Design the lever that passes a cam's motion to a lifting shaft. Datums are the pivot's axis and the cam's front face, with depth counted rearward.

It rocks 9.6° upward from level on a 12 mm shaft, in two needle bearings 16 mm across and 10 mm long. Thrust washers stand at depths −13.1 and +9.1. Two followers point rearward. The cam's is 70 mm from the pivot, with its roller from −0.5 to 9.5; the shaft's is 180 mm out on the same side, with its roller from 9.5 to 19.5. Both have 8 × 12 mm studs, pressed in, and rollers that start 0.5 mm beyond their seats.

Along the cam, fixed parts leave depths −14 to 0, but within 29 mm of the cam's axis a bearing's lip reaches −12. That axis is 70 mm out from the pivot, on the followers' side, and 55 mm above it. The floor is 14.5 mm below the level centreline. The tip carries 200 N, so the cam roller takes 514 N across the lever. It runs submerged in gear oil; 300 a year.

Only 14 mm is free between the cam and the fixed parts before it, so the arm is a 12 mm plate with 1 mm of air on each side. Bosses 22 mm long stand at both ends. One holds the two needle bearings with 0.1 mm to each washer, and the other brings the tip roller 10 mm further back than the cam's.

The plate is 22 mm high and clears the floor by 3.5 mm. Fully raised, it passes 2.6 mm below the bearing's lip. Bending peaks at the cam follower, with 200 N × 110 mm = 22 N m. After the 8 mm stud hole and the 4 mm set-screw hole, the section modulus is 650 mm³, which gives 34 MPa.

Tempered 42CrMo4 holds the pressed studs firmly, and an M4 set screw locks each. The lever is milled from flat bar. Its three bores are reamed in one set-up, so that the rollers run parallel to the pivot.

CAD program (build123d, mm):

```python
"""Lift lever. The pivot is the z axis; the followers stand on its +z side.

z = 0 is the lever's front face, at depth -13; +y points down, so the set screws enter from above.
"""

from build123d import *

PRESS = 0.02
STUD_D = 8
STUD_L = 12
GRUB_D = 4
CAM_ARM = 70
TIP_ARM = 180
LEVER_T = 12
LEVER_W = 22
LEVER_BOSS_H = 22
NEEDLE_D = 16
FRONT = Rot(90, 0, 0)
ON_BASE = (Align.CENTER, Align.CENTER, Align.MIN)

with BuildPart() as lever:
    with BuildSketch():
        with Locations((-TIP_ARM / 2, 0)):
            SlotCenterToCenter(TIP_ARM, LEVER_W)
    extrude(amount=LEVER_T)
    with Locations((0, 0), (-TIP_ARM, 0)):
        Cylinder(LEVER_W / 2, LEVER_BOSS_H, align=ON_BASE)
    Hole((NEEDLE_D - PRESS) / 2)
    with Locations((-CAM_ARM, 0), (-TIP_ARM, 0)):
        Hole((STUD_D - PRESS) / 2)
    with Locations(*[Pos(-arm, 0, seat - STUD_L / 2) * FRONT for arm, seat in ((CAM_ARM, LEVER_T), (TIP_ARM, LEVER_BOSS_H))]):
        Cylinder(GRUB_D / 2, LEVER_W, align=ON_BASE, mode=Mode.SUBTRACT)

result = lever.part
```
